This piece closes the sides of a round 148 g robot, holds its two gearmotors down and turns a front touch into movement, left and right separately. It meets walls at 1.5 m/s; the wheels push with up to about 1.4 N. We need 10,000 a year.

From the floor midway between the wheels (x left, y rearward, z up, mm):

- Wheels: radius 16.3, centred at x ±43, z 16, 6.6 wide.
- Gearboxes: tops at z 21, x 28.9 to 37.9 each side, 12 wide in y.
- The trough they lie in: sides at y ±7.5, underside z 9.5, free to grip at x 28 to 34.
- Board: front edge of radius 45, z 21.1 to 22.7. A notch in each side, beyond x ±27.5 and from y −11.4 to 10.3, leaves the gearbox open from above. Optical sensors near (±5, −40.7) look forward and need about 1.5 of movement.
- A USB-C plug enters from the rear at x 0, just above the board.

The robot must turn within a 110 circle and stay under 40 high. It goes on from above, after the gearmotors, wheels and board; the display, cells and battery covers follow.

One ABS moulding can be guard, spring and motor clamp, which saves brackets and switches. The ring has a radius of 48.5 and a 1.6 wall, with its top rolled inward at z 29. Arches rise to z 36 over the wheels, with an inner radius of 18.2 that leaves 1.9 round the tyre.

At the front, slits free two flaps. Each hangs on the lower 9.5 mm of the wall beside its arch, so it bends easily, and the slit ends in a round to avoid a notch there. The board's edge is about 1.6 mm behind the wall: enough travel for the sensor, then a firm stop.

A saddle lies on each gearbox at z 21. Two hooks per saddle reach down to z 6 and snap under the trough. Their barbs slope by about 15°, so the sprung hooks keep pulling the saddle down. Springing them by 1.45 strains their 1.4 roots by 1.5 × 1.4 × 1.45 / 11.3² = 2.4 %. A window 18.4 wide admits the plug.

CAD program (CadQuery, mm):

```python
"""Bumper skirt."""

from math import cos, hypot, radians, sin, tan
import cadquery as cq

DRAFT = 0.6  # walls along the pull
SHUT = 3  # where one mould half shuts on the other
SIDES = (1, -1)
WHEEL_R = 16
AXLE_Z = WHEEL_R
MOTOR_H = 10
WALL, RIB = 1.5, 1.2
CHANNEL_FLOOR = AXLE_Z - MOTOR_H / 2
CHANNEL_Z, CHANNEL_OUT = CHANNEL_FLOOR - WALL, 7.55
CUP_DRAFT = 2
SKIRT_R, SKIRT_WALL, SKIRT_Z, SKIRT_TOP, SKIRT_ROLL, SKIRT_DRAFT = 48.5, 1.6, 6, 29, 6, 1
SKIRT_EDGE, TAIL_RISE, TAIL_RISE_Y = 0.6, 5, 26
RING_R, RING_OUT, REBATE_R, REBATE_X, REBATE_DEPTH = 40, 44.6, 42, 34, 0.5
RING_PARTING = SKIRT_TOP - 1
ARCH_R, WELL_R, WELL_X, WELL_WALL_X, WELL_CORNER = 20, 18.2, 37.6, 35.9, 2
ARCH_X, ARCH_FOOT_X, ARCH_KNEE, ARCH_LEAN = 44.7, 43.7, 10, 2.2
ARCH_BLEND, ARCH_FOOT_ROUND, FLAP_TIP_ROUND = 2, 0.8, 0.5
RING_PADS, RING_PAD_D, RING_PAD_Z = ((34.6, -23.6), (35.4, 22.4)), 3, 27.1  # the ejector pins push on four pads under the ring
FLAP_R, FLAP_TOP, FLAP_SLIT_Y, FLAP_SLIT_W, FLAP_ROOT_Z, FLAP_GAP = 45.6, 26.2, -20.9, 1.2, 15.5, 1.9
TONGUE_R, TONGUE_ANGLE, DIP_ANGLE, DIP_Z = 46.3, 18.5, 30.5, 19
NUB_ANGLE, NUB_W, NUB_R, NUB_Z = 12.2, 1, 45.7, 23.2
USB_WINDOW_W, USB_WINDOW_Z, USB_WINDOW_R, USB_LINTEL_Z = 18.4, 20.5, 45.1, 27.7
SADDLE_X, SADDLE_Y, SADDLE_Z = 27.9, 9.4, (AXLE_Z + MOTOR_H / 2, 22.6)
SADDLE_PARTING = sum(SADDLE_Z) / 2
SADDLE_RIBS_Y, SADDLE_RIB_TOP = (-8.6, 0, 8.6), 28
HOOK_X, HOOK_W, HOOK_Y, HOOK_Z, HOOK_ROUND = 31.1, 5.8, CHANNEL_OUT + 0.1, SKIRT_Z, 2  # a hook reaches down to the hem, which gives its barb a long lead-in
HOOK_T = (1.4, 1)  # at the root and at the tip
BARB_W, BARB_Y, BARB_Z = 3, 6.1, CHANNEL_Z + 0.18  # drawn free, 0.1 into the channel's edge
BARB_SLOPE = 0.45  # the barb's face falls by this toward its tip, so that the sprung hook draws the saddle onto the gearbox


def lean(height, angle=DRAFT):
    return height * tan(radians(angle))


def rect(x0, x1, y0, y1, z):
    """A rectangular wire at height z."""
    return cq.Workplane(origin=((x0 + x1) / 2, (y0 + y1) / 2, z)).rect(abs(x1 - x0), abs(y1 - y0)).val()


def loft(*wires):
    return cq.Workplane(obj=cq.Solid.makeLoft(list(wires), True))


def pad(x0, x1, y0, y1, z, end, draft=DRAFT):
    """Extrudes a rectangle from height z to the end, narrowing by the draft."""
    inset = lean(abs(end - z), draft)
    return loft(rect(x0, x1, y0, y1, z), rect(x0 + inset, x1 - inset, y0 + inset, y1 - inset, end))


def disc(d, z, end, draft=0, x=0, y=0):
    """A disc from height z to the end, narrowing by the draft."""
    tip = d / 2 - lean(abs(end - z), draft)
    return (
        cq.Workplane("XZ", origin=(x, y, 0))
        .polyline([(0, z), (d / 2, z), (tip, end), (0, end)])
        .close()
        .revolve(360, (0, 0), (0, 1))
    )


def outline(*points):
    """A face through the points; a point with a third number rounds its corner."""
    shape = cq.Sketch().polygon([p[:2] for p in (*points, points[0])])
    for p in (p for p in points if len(p) == 3):
        corner = cq.selectors.NearestToPointSelector((p[0], p[1], 0))
        shape = shape.vertices(corner).fillet(p[2]).reset()
    return shape


def across(profile, x0, x1):
    """Extrudes a (y, z) profile from x0 to x1."""
    return cq.Workplane("YZ", origin=(x0, 0, 0)).placeSketch(profile).extrude(x1 - x0)


def along(profile, y0, y1):
    """Extrudes an (x, z) profile from y0 to y1."""
    return cq.Workplane("XZ", origin=(0, y0, 0)).placeSketch(profile).extrude(y0 - y1)


def turned(profile):
    """Revolves a (y, z) profile about the z axis."""
    return cq.Workplane("YZ").placeSketch(profile).revolve(360, (0, 0), (0, 1))


def skirt_profile(inset, top=None):
    """Half the section of the skirt's outside, or of a face that far inside it; with top, the wall runs on straight."""
    foot, high = SKIRT_R - inset, top or SKIRT_TOP - inset
    corner = (foot - lean(high - SKIRT_Z, SKIRT_DRAFT), high)
    return outline((0, SKIRT_Z), (foot, SKIRT_Z), corner if top else (*corner, SKIRT_ROLL - inset), (0, high))


def hem_profile():
    """All below the skirt's lower edge, which rises toward the tail."""
    far, z = 2 * SKIRT_R, SKIRT_Z
    slope = TAIL_RISE / (SKIRT_R - TAIL_RISE_Y)
    return outline((-far, -far), (far, -far), (far, z + slope * (far - TAIL_RISE_Y)), (TAIL_RISE_Y, z, 30), (-far, z))


def wheel_wells():
    """The room for the two wheels, open below and outward."""
    foot = WELL_R + lean(AXLE_Z)
    high = AXLE_Z + ARCH_R
    wall = outline((WELL_X, 0), (2 * SKIRT_R, 0), (2 * SKIRT_R, high), (WELL_X + lean(high), high))
    return (
        cq.Workplane("YZ", origin=(WELL_X - 1, 0, 0))
        .moveTo(-WELL_R, AXLE_Z)
        .threePointArc((0, AXLE_Z + WELL_R), (WELL_R, AXLE_Z))
        .lineTo(foot, 0)
        .lineTo(-foot, 0)
        .close()
        .extrude(2 * SKIRT_R - WELL_X + 1)
        .intersect(along(wall, -ARCH_R, ARCH_R))
        .mirror("YZ", union=True)
    )


def arch_sides():
    """All that lies outboard of the two arches' flat faces, which tuck in at the foot."""
    high, low = AXLE_Z + ARCH_R + 1, 2 * SKIRT_Z - ARCH_KNEE
    side = outline((2 * ARCH_FOOT_X - ARCH_X, low), (ARCH_X, ARCH_KNEE), (ARCH_X + lean(high - ARCH_KNEE, ARCH_LEAN), high), (2 * SKIRT_R, high), (2 * SKIRT_R, low))
    return (
        along(side, -SKIRT_R, SKIRT_R)
        .intersect(pad(RING_R, SKIRT_R + 3, -ARCH_R - 2, ARCH_R + 2, high, 0, draft=-SHUT))
        .mirror("YZ", union=True)
    )


def skirt_room():
    """The room inside the skirt, between the walls of the wheel wells."""
    high = AXLE_Z + ARCH_R + 1
    room = turned(skirt_profile(SKIRT_WALL)).union(disc(2 * RING_R, SKIRT_TOP - SKIRT_ROLL, high))
    well = cq.Sketch().rect(2 * SKIRT_R - WELL_WALL_X, 2 * ARCH_R).vertices().fillet(WELL_CORNER).reset()
    for s in SIDES:
        for end in (0, high):
            room = room.cut(
                cq.Workplane(origin=(s * (WELL_WALL_X + 2 * SKIRT_R) / 2, 0, RING_PARTING))
                .placeSketch(well)
                .extrude(end - RING_PARTING, taper=DRAFT)
            )
    return room


def plug_room():
    """The room for the USB plug under the ring."""
    return pad(-USB_WINDOW_W / 2, USB_WINDOW_W / 2, RING_R - 2, SKIRT_R, USB_WINDOW_Z, USB_LINTEL_Z).intersect(
        disc(2 * USB_WINDOW_R, USB_WINDOW_Z, USB_LINTEL_Z)
    )


def barb_windows():
    """The room above the four barbs, open through the saddles."""
    rise = SADDLE_Z[1] - BARB_Z
    wide = BARB_W / 2 + lean(rise, CUP_DRAFT + 0.2)
    windows = cq.Workplane()
    for s in SIDES:
        low = rect(HOOK_X - BARB_W / 2, HOOK_X + BARB_W / 2, s * BARB_Y, s * (HOOK_Y + 0.15), BARB_Z)
        high = rect(HOOK_X - wide, HOOK_X + wide, s * (BARB_Y - lean(rise, SHUT)), s * (HOOK_Y + 0.15 + lean(rise)), SADDLE_Z[1])
        slope = outline((s * BARB_Y, BARB_Z), (s * BARB_Y, BARB_Z - BARB_SLOPE), (s * (HOOK_Y + 0.1), BARB_Z))
        window = loft(low, high).union(across(slope, HOOK_X - BARB_W / 2, HOOK_X + BARB_W / 2))
        windows = windows.add(window.solids().vals())
    return windows.combine().mirror("YZ", union=True)


def motor_clip():
    """The saddle over the left gearbox, with its ribs and two hooks."""
    clip = pad(SADDLE_X, WELL_WALL_X + 0.5, -SADDLE_Y, SADDLE_Y, SADDLE_PARTING, SADDLE_Z[0])
    clip = clip.union(pad(SADDLE_X, WELL_WALL_X + 0.5, -SADDLE_Y, SADDLE_Y, SADDLE_PARTING, SADDLE_Z[1]))
    back = [(WELL_WALL_X + 0.5, SADDLE_PARTING), (WELL_WALL_X + 0.5, RING_PARTING)]
    wall = outline((WELL_WALL_X - lean(RING_PARTING - SADDLE_PARTING), SADDLE_PARTING), *back, (WELL_WALL_X, RING_PARTING))
    clip = clip.union(along(wall, 0.05 - SADDLE_Y, SADDLE_Y - 0.05))
    for y in SADDLE_RIBS_Y:
        clip = clip.union(pad(SADDLE_X + 0.2, WELL_WALL_X + 0.5, y - RIB / 2, y + RIB / 2, SADDLE_Z[1], SADDLE_RIB_TOP))
    clip = clip.cut(along(outline((SADDLE_X, SADDLE_Z[1] + 0.8), (WELL_WALL_X - 1, SADDLE_RIB_TOP), (SADDLE_X, SADDLE_RIB_TOP)), -SADDLE_Y, SADDLE_Y))
    for s in SIDES:
        arm = loft(*(
            rect(HOOK_X - HOOK_W / 2 + inset, HOOK_X + HOOK_W / 2 - inset, s * (HOOK_Y + inset), s * (HOOK_Y + inset + t), z)
            for z, inset, t in zip((SADDLE_Z[0], HOOK_Z), (0, lean(SADDLE_Z[0] - HOOK_Z)), HOOK_T)
        ))
        clip = clip.union(arm.faces("<Z").edges("|Y").fillet(HOOK_ROUND))
        barb = [(BARB_Y, BARB_Z), (BARB_Y, BARB_Z - BARB_SLOPE - 0.3), (HOOK_Y + 0.2, HOOK_Z + 0.2), (HOOK_Y + 0.6, HOOK_Z + 0.2), (HOOK_Y + 0.6, BARB_Z)]
        clip = clip.union(across(outline(*((s * y, z) for y, z in barb)), HOOK_X - BARB_W / 2, HOOK_X + BARB_W / 2))
    return clip


def flap_slits():
    """The room behind and above the flaps, wider behind the tongue and the dips."""
    low = SKIRT_TOP - SKIRT_ROLL
    far = 2 * SKIRT_R
    x, y = far * sin(radians(DIP_ANGLE)), -far * cos(radians(DIP_ANGLE))
    tongue = (
        cq.Workplane(origin=(0, 0, low))
        .polyline([(0, 0), (-x, y), (x, y)])
        .close()
        .extrude(FLAP_TOP - low)
        .intersect(disc(2 * TONGUE_R, low, FLAP_TOP))
    )
    return (
        disc(2 * far, FLAP_TOP, high)
        .union(disc(2 * FLAP_R, low, FLAP_TOP))
        .union(tongue)
        .cut(disc(2 * RING_OUT, low, high))
        .intersect(pad(-far, far, -far, FLAP_SLIT_Y, low, high, draft=0))
    )


def dip(s):
    """The dip in a flap's top beside the tongue, with sides that widen upward."""
    half = (DIP_ANGLE - TONGUE_ANGLE) / 2
    sections = []
    for z in (DIP_Z, high):
        widening = lean(z - DIP_Z, 2 * SHUT) / cos(radians(half))
        near, far = lean(RING_R, half) + widening, lean(SKIRT_R + 1, half) + widening
        sections.append(
            cq.Workplane(origin=(0, 0, z))
            .polyline([(-near, -RING_R), (-far, -SKIRT_R - 1), (far, -SKIRT_R - 1), (near, -RING_R)])
            .close()
            .val()
        )
    return loft(*sections).rotate((0, 0, 0), (0, 0, 1), s * (TONGUE_ANGLE + DIP_ANGLE) / 2)


high = AXLE_Z + ARCH_R + 1
slit_front, slit_rear = FLAP_SLIT_Y - FLAP_SLIT_W / 2, FLAP_SLIT_Y + FLAP_SLIT_W / 2

# ring with a rolled top, blended into an arch over each wheel
skirt = turned(skirt_profile(0))
arches = (
    cq.Workplane("YZ", origin=(SADDLE_X, 0, 0))
    .center(0, AXLE_Z)
    .circle(ARCH_R)
    .extrude(SKIRT_R - SADDLE_X)
    .union(
        cq.Workplane("YZ", origin=(-SADDLE_X, 0, 0))
        .center(0, AXLE_Z)
        .circle(ARCH_R)
        .extrude(SADDLE_X - SKIRT_R)
    )
    .intersect(turned(skirt_profile(0, high)))
)
skirt = skirt.union(arches)
skirt = (
    skirt.edges()
    .filter(lambda e: all(abs(hypot(p.y, p.z - AXLE_Z) - ARCH_R) < 0.02 for p in e.positions((0, 0.5, 1))))
    .filter(lambda e: e.positionAt(0.5).z < SKIRT_TOP + 0.1)
    .fillet(ARCH_BLEND)
)
skirt = skirt.cut(across(hem_profile(), -2 * SKIRT_R, 2 * SKIRT_R))
skirt = (
    skirt.edges()
    .filter(lambda e: e.BoundingBox().zmax < AXLE_Z and hypot(e.positionAt(0.5).x, e.positionAt(0.5).y) > SKIRT_R - 0.2)
    .fillet(SKIRT_EDGE)
)
rebate = disc(2 * REBATE_R, SKIRT_TOP, SKIRT_TOP - REBATE_DEPTH, draft=30).intersect(
    pad(-REBATE_X, REBATE_X, -SKIRT_R, SKIRT_R, SKIRT_TOP, SKIRT_TOP - REBATE_DEPTH, draft=30)
)
for room in (rebate, arch_sides(), skirt_room(), wheel_wells()):
    skirt = skirt.cut(room)
skirt = (
    skirt.edges()
    .filter(lambda e: e.geomType() == "LINE" and SKIRT_Z + 1 <= e.Center().z <= ARCH_KNEE - 1)
    .filter(lambda e: abs(e.Center().x) > ARCH_FOOT_X and abs(e.Center().y) < WELL_R + 0.2)
    .fillet(ARCH_FOOT_ROUND)
)
for x, y in RING_PADS:
    for s in SIDES:
        skirt = skirt.union(disc(RING_PAD_D, RING_PARTING, RING_PAD_Z, SHUT, s * x, y))

# the two bumper flaps, free at the top and the tip, and down to their roots at the rear
skirt = skirt.cut(flap_slits())
gaps = (
    pad(-SKIRT_R, SKIRT_R, slit_front, slit_rear, FLAP_ROOT_Z, high, draft=-DRAFT)
    .faces("<Z")
    .edges("|X")
    .fillet(FLAP_SLIT_W / 2 - 0.05)  # no notch at the flap's root
    .union(pad(-FLAP_GAP / 2, FLAP_GAP / 2, -SKIRT_R - 1, -RING_R, SKIRT_Z, high, draft=-DRAFT))
)
for s in SIDES:
    gaps = gaps.union(dip(s))
skirt = skirt.cut(gaps.cut(disc(2 * RING_OUT, SKIRT_Z, high)))
skirt = (
    skirt.edges()
    .filter(lambda e: all(abs(p.x) < FLAP_GAP and p.y < -TONGUE_R - 0.8 for p in (e.startPoint(), e.endPoint())))
    .fillet(FLAP_TIP_ROUND)
)
for s in SIDES:
    nub = pad(-NUB_W / 2, NUB_W / 2, -TONGUE_R - 0.5, -NUB_R, NUB_Z, FLAP_TOP, draft=0)
    skirt = skirt.union(nub.rotate((0, 0, 0), (0, 0, 1), s * NUB_ANGLE))

# window for the USB plug, under a flat lintel
lintel = (
    disc(2 * USB_WINDOW_R, USB_LINTEL_Z, SKIRT_TOP)
    .cut(disc(2 * REBATE_R + 0.4, USB_LINTEL_Z, SKIRT_TOP))
    .intersect(pad(-USB_WINDOW_W / 2 - 1, USB_WINDOW_W / 2 + 1, 0, SKIRT_R, USB_LINTEL_Z, SKIRT_TOP, draft=0))
)
skirt = skirt.union(lintel).cut(plug_room())
ledge = disc(2 * REBATE_R + 0.4, USB_LINTEL_Z, high).intersect(
    pad(-USB_WINDOW_W / 2, USB_WINDOW_W / 2, 0, SKIRT_R, USB_LINTEL_Z, high, draft=0)
)
window = (
    pad(-USB_WINDOW_W / 2, USB_WINDOW_W / 2, RING_R, SKIRT_R + 1, USB_WINDOW_Z, high, draft=-SHUT)
    .cut(disc(2 * USB_WINDOW_R, USB_WINDOW_Z, high))
    .union(ledge)
)
skirt = skirt.cut(window)

# motor clips; the walls of the wells straddle the channel
skirt = skirt.cut(pad(-WELL_X - 2, WELL_X + 2, -HOOK_Y, HOOK_Y, SADDLE_Z[0], 0, draft=-DRAFT))
clip = motor_clip()
skirt = skirt.union(clip).union(clip.rotate((0, 0, 0), (0, 0, 1), 180))
skirt = skirt.cut(barb_windows())

result = skirt
```
